- Job: turns a hand's squeeze into thrust on a ratchet pawl in a cable cutter.
- Datum: handle pin axis (pin 7.97 mm), y up along the handle, z = 0 midway between frame plates 14.5 mm apart.
- Pawl pin at (4.9, -7.5): 5.97 mm at the rear, 6.97 mm in front. The 5 mm pawl sits 2.1 mm behind mid-plane. Thrust up to 8.2 kN.
- Spring guide's pin: 4 mm, at (2.5, -21.5).
- Lock stem at (18.5, 1.4): a 10.9 mm cam near the front plate must hold the handle at 0°, and let it open once the cam's flat, 3 mm from the stem's axis, is turned toward the handle pin; its 5.9 mm neck near the rear plate must stop it 23° open.
- Closing stop, at 9.5°: a face on the other handle, 27.5 to 34.5 mm from the pin, 25.5° below x.
- Grip socket from y = -32.5 down: 117 mm deep, 13.6 mm thick, 17.6 narrowing to 15.6 mm wide, soft.
- Hand: 410 N, 130 mm from the pin. Made 10,000 times a year.

The pawl needs support on both sides, so the handle is a channel, 14 mm wide, folded from 2 mm C45. It has 0.25 mm of play to each plate.

The rear cheek is nearer the pawl and takes about 5.6 kN: 5,600 / (6 × 2) = 465 MPa in the hole. Soft C45 would yield, so it is hardened to 42 HRC and the bores are ground. Between the handle pin and pawl pin holes there is 2 mm of metal at the rear and 1.5 mm in front. Holes are drilled after folding to keep them in line.

The two cheeks differ at the top. The front one has a catch that lies square on the cam, so its push goes through the stem's axis. The rear one has a lug that meets the neck at 23°. Both have the closing shoulder.

The shank is 0.2 mm a side larger than the grip's socket, with 0.8 mm barbs on its open edges to hold the grip.

The model, in CadQuery:

```python
"""Moving handle."""

from math import asin, atan2, cos, degrees, radians, sin, sqrt, tan
import cadquery as cq


def polar(radius, angle):
    return cq.Vector(radius * cos(radians(angle)), radius * sin(radians(angle)))


def heading(way):
    return degrees(atan2(way.y, way.x))


def spot(x, y, angle=0):
    """A place in the plan, turned about z."""
    return cq.Location((x, y, 0), (0, 0, 1), angle)


def within(place, point):
    """Where a point of the whole cutter's plan, in which PIVOT and LOCK are given, lies in the plan of the piece at place."""
    x, y, _ = (place.inverse * spot(point.x, point.y)).toTuple()[0]
    return cq.Vector(x, y)


PIVOT = cq.Vector(7.5, -93)
LOCK = cq.Vector(26, -93.5)
PIVOT_D = 8
SHEET, CHANNEL_W, FOLD_R = 2, 14, 3
FOLD = FOLD_R + SHEET
SHANK_W, SHANK_L, SHANK_DRAFT = 18, 116, 0.5
BARBS, BARB_H, BARB_L = (100, 60), 0.8, 4  # depths at which they bite into the grip
MOVING_AT = spot(PIVOT.x, PIVOT.y, -6)
MOVING_WEB, MOVING_MOUTH = -7.5, -32.5
MOVING_WEB_TOP = 8
MOVING_END = MOVING_MOUTH - SHANK_L
OPEN, SHUT = -23, 9.5  # swing from the locked position
STOP_ANGLE = -22
STOP_TO = 33
PAWL_PIN_D = 6
PAWL_COLLAR_D = 7
CRANK, CRANK_ANGLE = 9, -63  # from the handle pin to the pawl pin
DRIVE_EYE = PIVOT + polar(CRANK, CRANK_ANGLE)
GUIDE_EYE, GUIDE_EYE_D = cq.Vector(2.5, -21.5), 4.1  # in the moving handle
CAM_D = 11
NECK_D = 6
KNOB_PLAY = 0.1
CAM_R, NECK_R = (CAM_D - KNOB_PLAY) / 2, (NECK_D - KNOB_PLAY) / 2
CATCH_ANGLE, CATCH_L = 33, 1.1  # where the handle's front cheek lies on the cam; its tip passes the flat by 0.6
HANDLE_EYE = within(MOVING_AT, DRIVE_EYE)
MOVING_HOLES = [(PIVOT_D, PIVOT_D, cq.Vector(0, 0)), (PAWL_COLLAR_D, PAWL_PIN_D, HANDLE_EYE), (GUIDE_EYE_D, GUIDE_EYE_D, GUIDE_EYE)]


def placed(place, *corners):
    return [(*(place * spot(x, y)).toTuple()[0][:2], radius) for x, y, radius in corners]


def rounded(corners):
    """An outline from corners (x, y) or (x, y, radius), the first of them sharp."""
    points = [cq.Vector(*c[:2]) for c in corners]
    radii = [c[2] if len(c) > 2 else 0 for c in corners]
    outline = cq.Workplane("XY").moveTo(points[0].x, points[0].y)
    for i in range(1, len(points)):
        point, radius = points[i], radii[i]
        if not radius:
            outline = outline.lineTo(point.x, point.y)
            continue
        back = (points[i - 1] - point).normalized()
        ahead = (points[(i + 1) % len(points)] - point).normalized()
        half = back.getAngle(ahead) / 2
        start = point + back * (radius / tan(half))
        middle = point + (back + ahead).normalized() * (radius / sin(half) - radius)
        end = point + ahead * (radius / tan(half))
        outline = outline.lineTo(start.x, start.y).threePointArc((middle.x, middle.y), (end.x, end.y))
    return outline.close()


def shank_width(depth):
    """From the channel's web to its open edges, at a depth in the grip."""
    return SHANK_W - 2 * depth * tan(radians(SHANK_DRAFT))


def shank_edge(web, mouth):
    """A cheek's open edge inside the grip, from its end upward; the barbs' ramps face the end."""
    barbs = [point for depth in BARBS for point in ((0, depth + BARB_L), (BARB_H, depth + 0.5), (0, depth))]
    return [(web + shank_width(SHANK_L), mouth - SHANK_L, 3), *[(web + shank_width(depth) + out, mouth - depth) for out, depth in barbs]]


def moving_cheeks():
    """Both have a shoulder that meets the fixed handle's when shut. Locked, the front one's catch lies on the cam; open, the rear one's lug lies on the knob's neck."""
    fold, lock = MOVING_WEB + FOLD, within(MOVING_AT, LOCK)
    throat = lock.Length - CAM_R - 1
    shut = MOVING_AT.inverse * spot(PIVOT.x, PIVOT.y, STOP_ANGLE - SHUT)
    locked = spot(lock.x, lock.y, heading(lock) - CATCH_ANGLE) * spot(-CAM_R, 0)
    opened = spot(0, 0, heading(lock) + degrees(asin(NECK_R / lock.Length)) - OPEN)
    shank = [(fold, MOVING_WEB_TOP), (fold, MOVING_END), *shank_edge(MOVING_WEB, MOVING_MOUTH), (MOVING_WEB + shank_width(12), MOVING_MOUTH - 12, 10), (7, MOVING_MOUTH, 15), (10, -22, 8)]
    shoulder = placed(shut, (STOP_TO - 1, -6, 3), (STOP_TO, 0, 1), (throat, 0, 4))
    catch = placed(locked, (0, -3, 3), (0, CATCH_L, 1), (-10, 4, 8))
    lug = placed(opened, (throat, 0, 3), (lock.Length + 2, 0, 1), (lock.Length + 2, 5, 3))
    return [rounded([*shank, *shoulder, *head, (fold, MOVING_WEB_TOP + 2.5, 2)]) for head in (catch, lug)]


def channel(web, bottom, top, front, rear, holes):
    """A web at x = web, folded to two cheeks, with holes through both."""
    fold, side = web + FOLD, CHANNEL_W / 2
    bend = side - FOLD  # height of the folds' centres
    outer, inner = FOLD * sqrt(0.5), FOLD_R * sqrt(0.5)
    handle = (
        cq.Workplane("XZ", origin=(0, top, 0))
        .moveTo(web, -bend)
        .lineTo(web, bend)
        .threePointArc((fold - outer, bend + outer), (fold, side))
        .lineTo(fold, side - SHEET)
        .threePointArc((fold - inner, bend + inner), (web + SHEET, bend))
        .lineTo(web + SHEET, -bend)
        .threePointArc((fold - inner, -bend - inner), (fold, SHEET - side))
        .lineTo(fold, -side)
        .threePointArc((fold - outer, -bend - outer), (web, -bend))
        .close()
        .extrude(top - bottom)
    )
    for cheek, z in ((front, CHANNEL_W / 2 - SHEET), (rear, -CHANNEL_W / 2)):
        handle = handle.union(cheek.extrude(SHEET).translate((0, 0, z)))
    for front_d, rear_d, at in holes:
        centre = cq.Workplane("XY", origin=(at.x, at.y, 0))
        handle = handle.cut(centre.circle(rear_d / 2).extrude(-CHANNEL_W))
        handle = handle.cut(cq.Workplane("XY", origin=(at.x, at.y, 0)).circle(front_d / 2).extrude(CHANNEL_W))
    return handle


result = channel(MOVING_WEB, MOVING_END, MOVING_WEB_TOP, *moving_cheeks(), MOVING_HOLES)
```
